Right half of the shell of a pistol-shaped pipette controller, and the tray in which the rest is assembled. Millimetres; x rearward from the nose's axis, y up from the barrel's top.
- Grip raked 16°, base at y −121.5.
- Collar: 14 thread, seat at y −26; port pin 3 at (0, −9).
- Triggers 8 across, rims 12: rest at (54.5, −45.5) and (59.7, −63.5).
- Valve-block pins 3: (78.5, −45.5), (83.7, −63.5).
- Switch bar: hub bore 3.2 at (80.5, −55.5), slot 2.4 at (59.5, −34.3).
- Pump bushes 4.7: (99.2, −90), (80.6, −113.8).
- Battery 26 wide, x 52.8 to 98.5, underside y −19.5.
- Board 26.4 x 1, top y −20.6; wheel 16 x 3 at (96.8, −23.4).
- Cover 26.8 wide, tongues 28.5 x 1.3 from x 98.5.
- Charging socket 8, flange 9.5 square x 3, at x 100 in the base.
- Battery contacts 5 wide, upright at x 44.9, 6.9 either side of the parting.
- Leads: four AWG28, past (88, −54).
- Left half: lip 1.2 high, 1 inside the outline.
- Tapping screws 2.2 x 9.5 into the left half: (12.7, −15), (75, −26.5), (89.5, −112.5).
- 70% ethanol; 20,000 a year.

The parts must stay put in an open half, so each gets its seat here. I mould it in PA6, which bears ethanol.

The battery sets the depth: 13 mm for half its width, 0.5 mm of room and a 1.8 mm wall make 15.3 mm. All windows break out at the parting, so the mould opens with a straight pull.

Two ribs at each trigger, 4.7 mm above and below its axis, catch the 12 mm rim and pass the 8 mm button. They hold the triggers in before the left half is on. The valve block's 3 mm pins drop into 3.3 mm sockets. The pump's 4.7 mm bushes go into 4.5 mm ones, so that the rubber is squeezed and the pump cannot rattle.

The board stands in a 1.2 mm slot with a funnel mouth, and the slot's upper ledge carries the battery. A round pad gives the collar a flat seat. At the edge, 0.9 mm of wall laps over the left half's lip with 0.1 mm of play. Three screws enter from this side, in sunk wells.

The part in FreeCAD (millimetres):

```python
"""Right housing. Everything is laid in this half, which holds the triggers in and the board upright until the other goes on."""

import math
import FreeCAD as App
import Part
from FreeCAD import Vector

DRAFT = 0.6  # degrees, on ribs, bosses and small mouldings
SLOPE = math.tan(math.radians(DRAFT))
HALF, WALL = 15.3, 1.8
INSIDE = HALF - WALL
FLANK = math.tan(math.radians(1))
RAKE = 16  # of the grip
TAN = math.tan(math.radians(RAKE))
FRONT, REAR, BELLY, BASE = -13.8, 103.5, -25, -121.5
NECK, GRIP = 44.5, 44  # where the grip's front meets the barrel, and the grip's length along x
PAD_R, PAD_Y = 13.2, -26  # the round seat of the nose
RIB, RIB_TOP = 1.2, 1.5  # ribs end short of the parting, clear of the lip
LIP, LIP_IN = 1.2, 1.0
SCREWS = [(12.7, -15), (75, -26.5), (89.5, -112.5)]
SCREW_SEAT = 2
CLEAR = 2.5
PIN_D, SOCKET_WALL = 3, 1.15  # locating pins of port, valve block and pump


def grip_x(y):
    return NECK + (BELLY - y) * TAN


OUTLINE = [
    (FRONT, -5, 6, 0, 4, 4),
    (43, 0, 6, 0, 4, 4),
    (REAR, 0, 3.5, 0, 4, 4.5),
    (REAR, -31, 5.5, 1.2, 7, 5),
    (grip_x(-38) + GRIP, -38, 7, 2.6, 12.5, 5),
    (grip_x(BASE) + GRIP, BASE, 7, 0, 4.5, 5),
    (grip_x(BASE), BASE, 6.5, 2, 9.5, 5),
    (NECK, BELLY, 8, 0, 4.5, 4.5),
    (FRONT, BELLY, 3, 6, 16.5, 4),
]
BAY_X, BAY_FLOOR, LEDGE_Z, STOP_Z = 51.8, -19.5, 11, 12  # the bay takes a case of up to 46.4
COVER_X, COVER_Z, TONGUE_L, TONGUE_Z = 98.5, 13.4, 1.3, 14.25
COVER_FOOT = BAY_FLOOR + 0.1
COVER_PLAY = 0.15
CATCH_Y = -12.3
CATCH = 0.35
CELL_H = 17
CELL_Y = BAY_FLOOR + 0.05 + CELL_H / 2
BOARD_Y = -20.6
BOARD_T = 1.0
PARTS_Y = BOARD_Y - BOARD_T
CONTACT_X = 44.87
CONTACT_Z = 6.9
CONTACT_T = 0.2
CONTACT_W = 5
WHEEL_T = 3
JACK_X, JACK_D = 100, 8
JACK_W = 9.5
JACK_FLANGE = 3
CLIP_AT, CLIP_Z = (88, -54), -9.5
TRIGGER_Y = -45.5
TRIGGER_PITCH = 18
TRIGGER_D = 8
MOUTH_X = 67.5
RIM = -13
VALVES = [(0, 0), (TRIGGER_PITCH * TAN, -TRIGGER_PITCH)]  # fill, dispense
SUPPLY_X = 6.5
BARREL_R = 4.1
BLOCK_PIN_X = 11
BAR_Z = -8.4
BAR_PIVOT = (80.5, -55.5)
BAR_STOP = (59.5, -34.3)
HUB_TOP = -0.9
PORT_SIDE = 3.5
PUMP_DROP = 34
FRAME_BACK = -0.6
PUMP_PINS = [(15.5, 3), (-9, -14.7)]
MOUNT_D = 4.7
MOUNT_FLANGE = (6, 1.2)
MOUNT_SQUEEZE = 0.2
PORT_THREAD = 14
PORT_D = 17.8
PORT_Y = -9


def rail(levels):
    """The housing's outline as control points of its corners and edges, each edge at its (inset, z)."""
    corners = [Vector(row[0], row[1], 0) for row in OUTLINE]
    ways = [(b - a).normalize() for a, b in zip(corners, corners[1:] + corners[:1])]
    bends = []
    for k, corner in enumerate(corners):
        a, b, reach = ways[k - 1], ways[k], OUTLINE[k][2]
        start = corner - a * reach + Vector(a.y, -a.x, 0) * levels[k - 1][0]
        end = corner + b * reach + Vector(b.y, -b.x, 0) * levels[k][0]
        run = (end - start).cross(b).z / a.cross(b).z
        apex = start + a * run
        a, b = a * -max(run, 1), b * max((end - apex).dot(b), 1)
        low, high = Vector(0, 0, levels[k - 1][1]), Vector(0, 0, levels[k][1])
        bends.append([apex + a + low, apex + a * 0.42 + low, apex + b * 0.42 + high, apex + b + high])
    return [part for p, q in zip(bends, bends[1:] + bends[:1]) for part in (p, [p[-1], q[0]])]


def skin(profiles, weights):
    """A solid that follows the outline; each edge has a profile of conic arcs, one for each weight."""
    rails = [rail(levels) for levels in zip(*profiles)]
    faces = []
    for r in (rails[0], rails[-1]):
        edges = []
        for part in r:
            curve = Part.BezierCurve()
            curve.setPoles(part)
            edges.append(curve.toShape())
        faces.append(Part.Face(Part.Wire(edges)))
    for parts in zip(*rails):
        for k, weight in enumerate(weights):
            surface = Part.BezierSurface()
            surface.increase(2, len(parts[0]) - 1)
            for i, w in enumerate((1, weight, 1)):
                for j, pole in enumerate(parts[2 * k + i]):
                    surface.setPole(i + 1, j + 1, pole, w)
            faces.append(surface.toShape())
    hull = Part.Compound(faces)
    hull.sewShape()
    return Part.Solid(hull.Shells[0])


def form(wall=0, start=0):
    """Half of the housing's outer body from z = start, or of what lies a wall's thickness inside it."""
    profiles = []
    for crown, width, depth in (row[3:] for row in OUTLINE):
        high = HALF - depth
        lean = math.atan(crown / (0.4 * high))
        profile = [(wall, start), (wall, 0.6 * high - wall * math.tan(lean / 2)),
                   (crown + wall * math.cos(lean), high - wall * math.sin(lean)),
                   (crown + depth * math.tan(lean) + wall * math.tan(math.pi / 4 - lean / 2), HALF - wall), (width, HALF - wall)]
        profiles.append([(inset + FLANK * z, z) for inset, z in profile])
    return skin(profiles, (0.9, 0.75))


def band(inset, low, high):
    return skin([[(inset, low), (inset, (low + high) / 2), (inset, high)]] * len(OUTLINE), (1,))


def wedge(x0, x1, y0, y1, start, end, draft=DRAFT):
    """A block along z that narrows from start to end; a negative draft widens it."""
    x0, x1 = sorted((x0, x1))
    y0, y1 = sorted((y0, y1))
    inset = abs(end - start) * math.tan(math.radians(draft))
    low, high = (0, inset) if start < end else (inset, 0)
    # makeWedge tapers along y, so the block is drawn lying down and then stood up
    block = Part.makeWedge(x0 + low, min(start, end), low - y1, high - y1, x0 + high,
                           x1 - low, max(start, end), -y0 - low, -y0 - high, x1 - high)
    return block.rotated(Vector(0, 0, 0), Vector(1, 0, 0), 90)


def peg(d, start, end, slope=SLOPE):
    """A round pin along z that narrows from start to end; a negative slope widens it."""
    length = end - start
    return Part.makeCone(d / 2, d / 2 - slope * length, length, Vector(0, 0, start))


def pos(x, y, turn=0):
    return App.Placement(Vector(x, y, 0), App.Rotation(Vector(0, 0, 1), turn))


def put(place, shape):
    return shape.transformed(place.toMatrix())


# lay a round piece's z along x or y
ALONG_X = App.Placement(Vector(0, 0, 0), App.Rotation(Vector(0, 1, 0), 90))
ALONG_Y = App.Placement(Vector(0, 0, 0), App.Rotation(Vector(1, 0, 0), -90))
BLOCK = pos(MOUTH_X, TRIGGER_Y)
MOUTHS = [BLOCK * pos(*v) for v in VALVES]
ON_BLOCK = pos(*VALVES[1]) * pos(SUPPLY_X, 0, RAKE)
MANIFOLD = BLOCK * ON_BLOCK
PUMP = MANIFOLD * pos(-PORT_SIDE, -PUMP_DROP)
CLIP = pos(*CLIP_AT, RAKE)


def nose_pad(wall=0, start=0):
    pad = put(pos(0, PAD_Y + wall) * ALONG_Y, Part.makeCylinder(PAD_R - wall, 11))
    return pad.common(wedge(-20, 20, PAD_Y + wall + 0.01 + SLOPE * start, 0, start, HALF))


def stop_rib(face, back, y0, y1, tip):
    """A rib on the side wall that faces along x; its end is bevelled, to lead in what it stops."""
    rib = wedge(face, back, y0, y1, tip, HALF, -DRAFT)
    middle = Vector(face, (y0 + y1) / 2, tip)
    return rib.makeChamfer(0.7, [e for e in rib.Edges if (e.CenterOfMass - middle).Length < 0.01])


def socket(place, level, bore=PIN_D + 0.3):
    r = bore / 2
    lead_in = Part.makeCone(r + 0.35, r, 0.5, Vector(0, 0, level))
    hole = Part.makeCone(r, r - SLOPE * (INSIDE - level), INSIDE - level - 0.5, Vector(0, 0, level + 0.5))
    return put(place, peg(bore + 2 * SOCKET_WALL, level, HALF, -SLOPE).cut([lead_in, hole]))


def mount_sockets(pins, face):
    return [socket(PUMP * pos(*at), face + MOUNT_FLANGE[1] - MOUNT_SQUEEZE, MOUNT_D - MOUNT_SQUEEZE) for at in pins]


def ribs(extras):
    # What stands inside both halves: battery bay, board slot, stops and sockets
    top = HALF - WALL / 2
    inner = []
    for y, side in ((BOARD_Y + 0.1, 1), (PARTS_Y - 0.1, -1)):  # the board's slot opens as a funnel
        points = [(y, top), (y, LEDGE_Z + 0.9), (y + 0.55 * side, LEDGE_Z), (y + side, LEDGE_Z), (y + side, top), (y, top)]
        profile = Part.Face(Part.makePolygon([Vector(BAY_X - 1, *p) for p in points]))
        inner.append(profile.extrude(Vector(COVER_X - BAY_X + 0.2, 0, 0)))
    inner.append(wedge(BAY_X - RIB, BAY_X, PARTS_Y - 1.1, 0, STOP_Z, top, 0))
    # A rib behind each battery contact takes its push off the solder
    back = CONTACT_X - CONTACT_T / 2 - 0.07
    inner.append(stop_rib(back, back - RIB, CELL_Y - 3, 0, CONTACT_Z - CONTACT_W / 2 - 0.5))
    # A pocket round the charging socket's flange takes the plug's push and twist
    shelf, side = BASE + WALL + JACK_FLANGE + 0.35, JACK_W / 2 + 0.2
    inner.append(wedge(JACK_X - side - 0.5, JACK_X + side + 0.5, shelf, shelf + RIB, RIB_TOP, top, -DRAFT))
    for k in (-1, 1):
        inner.append(wedge(JACK_X + k * side, JACK_X + k * (side + 1), BASE, shelf + RIB + 0.3, RIB_TOP, top, -DRAFT))
    inner += [socket(pos(0, PORT_Y), PORT_D / 2 + 0.1), *extras]
    return inner[0].multiFuse(inner[1:]).common(form(WALL / 2))


def cover_catch():
    # A bump on the floor of each groove, which snaps into a notch of the cover's tongue
    points = [(-0.15, 0), (0.15, 0), (2.15, 0.8), (-2.15, 0.8), (-0.15, 0)]
    profile = Part.makePolygon([Vector(COVER_X - 1, CATCH_Y + y, TONGUE_Z - CATCH + z) for y, z in points])
    return Part.Face(profile).extrude(Vector(TONGUE_L + 2, 0, 0))


def openings():
    """The windows of one half, all open to the parting."""
    groove = wedge(COVER_X - 0.1, COVER_X + TONGUE_L + 0.1, COVER_FOOT + 2, 3, 5, TONGUE_Z + COVER_PLAY, 0)
    cuts = [
        wedge(COVER_X - 0.3, REAR + 2, BAY_FLOOR - 0.2, 3, -2, COVER_Z + COVER_PLAY),
        wedge(REAR - 4, REAR + 2, PARTS_Y - WHEEL_T - 0.7, PARTS_Y + 0.1, -2, 6.7),
    ]
    for m in MOUTHS:
        cuts.append(put(m * pos(RIM - 4, 0) * ALONG_X, Part.makeCylinder(TRIGGER_D / 2 + 0.2, 10, Vector(0, 0, -5))))
    cuts.append(put(pos(0, PAD_Y) * ALONG_Y, Part.makeCylinder(PORT_THREAD / 2 + 0.2, 6, Vector(0, 0, -3))))
    cuts.append(put(pos(JACK_X, BASE - 1) * ALONG_Y, Part.makeCylinder(JACK_D / 2 + 0.15, 9)))
    return groove.cut(cover_catch()).multiFuse(cuts)


def screw_wells():
    return [put(pos(*at), peg(4.8, SCREW_SEAT, HALF + 1, -SLOPE)) for at in SCREWS]


sockets = [*mount_sockets(PUMP_PINS, -FRAME_BACK), *(socket(m * pos(BLOCK_PIN_X, 0), BARREL_R + 0.05) for m in MOUTHS)]
bosses = [put(pos(*at), peg(7.2, 0, HALF, -SLOPE)) for at in SCREWS]
rim_stops = [put(m, stop_rib(RIM, RIM - 8, y - 0.5, y + 0.5, RIB_TOP)) for m in MOUTHS for y in (-4.7, 4.7)]
bar_pins = [put(pos(*BAR_PIVOT), peg(PIN_D, 0.3 - HUB_TOP, HALF, -SLOPE)),
            put(pos(*BAR_STOP), peg(2, -BAR_Z - 3, HALF, -SLOPE)),
            put(pos(*BAR_STOP), wedge(-3, 3, -0.5, 0.5, 0.2 - BAR_Z, HALF, -DRAFT))]
x = SCREWS[1][0]
board_guides = [wedge(x + 5, x + 11, BOARD_Y + 0.03, BAY_FLOOR, HALF, RIB_TOP), wedge(x, x + RIB, PARTS_Y - 2, PARTS_Y - 0.03, HALF, 3)]
fork = [put(CLIP, wedge(x, x * 2.3, -1.5, 1.5, -CLIP_Z - 2, HALF, -DRAFT)) for x in (-1, 1)]  # holds the leads

shell = form().fuse(nose_pad())
shell = shell.cut([form(WALL, -3), nose_pad(WALL, -3), band(LIP_IN - 0.1, -1, LIP + 0.2)])
shell = shell.fuse(ribs([*sockets, *bosses, *rim_stops, *bar_pins, *board_guides, *fork]))
shell = shell.cut([Part.makeCylinder(CLEAR / 2, HALF, Vector(*at, -HALF / 2)) for at in SCREWS])
shell = shell.cut([*screw_wells(), openings()]).removeSplitter()

result = shell.mirror(Vector(0, 0, 0), Vector(0, 0, 1))
Part.show(result)
```
